This shaft joins two 4 kg sensor boxes, centred 139 to each side of an outdoor robot's pan axis, and tilts them together from −30 to +90 degrees; 100 are needed a year. From its middle, left positive, it carries 25 mm taper bearings at ±61 to ±76, an encoder ring at 54 to 61, a keyed worm-wheel hub at −60.5 to −45.5, 3 mm spacers outside the bearings, and keyed box flanges at ±79 to ±94, each held by a 7 mm M25 × 1.5 nut. A 3.2 mm cable runs from the rear of the middle out to each box, bumps reach 3 g, and 3 degrees beyond each end of travel the shaft must stop against fixed M6 screws that come down to 4 above the axis, 21 ahead of it at 30 and 21 behind it at 42, with up to 18 N m from a slipping clutch.

Bending is mild: 4 kg at 3 g, 60 mm outside the flange's inner end, gives 7 N m and 6 MPa through the key seat. The cables and stops shape the shaft. It is turned from hollow 303 bar, which needs no coating that would spoil the seats.

The 14 bore takes the cables, which enter through a 44 × 12 slot in the rear of the middle. The seats are 24.96, and both ends are threaded M25. The three key seats are only 3 deep and leave 2.5 mm of wall over the bore.

Between −45.5 and 54 the shaft is 32 thick. Its shoulders locate the hub and the encoder ring, and its wall holds two 8 mm stop pins, pressed in at 30 and 42. At 18 N m a pin takes 18 / 0.021 = 860 N, which loads its hole's edge with about 100 MPa, under half of yield. The pins end short of the bore, so the cables stay free.

The part in FreeCAD (millimetres):

```python
"""Tilt shaft, drawn at zero tilt from its middle. z: the robot's left, x: its rear, y: up. Positive tilt turns the boxes to look up."""

import FreeCAD as App
import Part
from FreeCAD import Vector

TILT_RANGE = (-30, 90)
SLIP = 0.04  # comes off a spigot or a shaft
EDGE = 0.5  # lead-in chamfer
SHAFT_KEY = (5, 12, 3)
BODY_X = 83
HEAD_BEARING = (25, 47, 15)
CASE_FLANGE_T = 4
HEAD_SHIM = 0.5  # chosen at assembly from 0.1 to 1, for a light preload on the tilt's bearings
CUP_SEAT = 11
SHAFT_BORE = 14
SHAFT_RELIEF = 2.3
SHAFT_NUT = (25, 38, 7)
SHAFT_WAIST = 32
CABLE_SLOT = (44, 12)
CLUTCH_ENDS = (-9.5, 5.5)
ENCODER_L = 7
CUP_X = BODY_X + CASE_FLANGE_T
TILT_BEARING_X = CUP_X - CUP_SEAT - HEAD_BEARING[2]
TILT_WORM_X = HEAD_SHIM + CLUTCH_ENDS[1] - TILT_BEARING_X
TILT_NUT_X = 94
TILT_KEY_X = 85.5
STOP_PIN = (8, 16)
STOP_X = (30, 42)
STOP_BEYOND = 3
X, Z = Vector(1, 0, 0), Vector(0, 0, 1)


def half_section(points):
    """The face of a turned piece, from corners (diameter, z) or (diameter, z, chamfer)."""
    flat = [Vector(p[0] / 2, 0, p[1]) for p in points]
    outline = []
    for k, (p, corner) in enumerate(zip(points, flat)):
        ways = [(flat[(k + s) % len(flat)] - corner).normalize() for s in (-1, 1)]
        outline += [corner + way * p[2] for way in ways] if len(p) > 2 else [corner]
    return Part.Face(Part.makePolygon(outline + outline[:1]))


def turned(*points):
    return half_section(points).revolve(Vector(0, 0, 0), Z, 360)


def slot(length, width, x, z, depth):
    """A round-ended slot along z, from x outward."""
    r, h = width / 2, (length - width) / 2
    a, b = Vector(x, r, z - h), Vector(x, r, z + h)
    c, d = Vector(x, -r, z + h), Vector(x, -r, z - h)
    outline = [
        Part.LineSegment(a, b),
        Part.Arc(b, Vector(x, 0, z + h + r), c),
        Part.LineSegment(c, d),
        Part.Arc(d, Vector(x, 0, z - h - r), a),
    ]
    return Part.Face(Part.Wire([edge.toShape() for edge in outline])).extrude(X * depth)


def key_seat(key, d, z):
    """The seat of a parallel key in a shaft along z."""
    return slot(key[1], key[0], d / 2 - key[2], z, key[0])


def threaded_end(seat, way):
    """The corners of a shaft's M25 end, from the relief under its nut's seat outward."""
    d, end = HEAD_BEARING[0], seat + way * (SHAFT_NUT[2] + 1.5)
    return [(d - SLIP, seat - way * 2.5), (d - SHAFT_RELIEF, seat - way * 2.5), (d - SHAFT_RELIEF, seat + way * 0.5), (d - SLIP, seat + way * 0.5), (d - SLIP, end, 1), (SHAFT_BORE, end, 1)]


TILT_WAIST = (TILT_WORM_X - CLUTCH_ENDS[0], TILT_BEARING_X - ENCODER_L)
TILT_KEYS = (-TILT_KEY_X, TILT_WORM_X + 1.5, TILT_KEY_X)
STOP_ANGLES = (180 + TILT_RANGE[1] + STOP_BEYOND, TILT_RANGE[0] - STOP_BEYOND)

d = HEAD_BEARING[0] - SLIP
shaft = turned(*threaded_end(-TILT_NUT_X, -1)[::-1], (d, TILT_WAIST[0]), (SHAFT_WAIST, TILT_WAIST[0], EDGE), (SHAFT_WAIST, TILT_WAIST[1], EDGE),
               (d, TILT_WAIST[1]), *threaded_end(TILT_NUT_X, 1))
for z in TILT_KEYS:
    shaft = shaft.cut(key_seat(SHAFT_KEY, HEAD_BEARING[0], z))
shaft = shaft.cut(slot(*CABLE_SLOT, 0, 0, SHAFT_WAIST))  # the cables' way in
for z, angle in zip(STOP_X, STOP_ANGLES):
    out = App.Rotation(Z, angle).multVec(X)
    shaft = shaft.cut(Part.makeCylinder(STOP_PIN[0] / 2, SHAFT_WAIST / 2 - STOP_PIN[0] / 2, out * (SHAFT_WAIST / 2) + Z * z, out * -1))

result = shaft.removeSplitter()
Part.show(result)
```
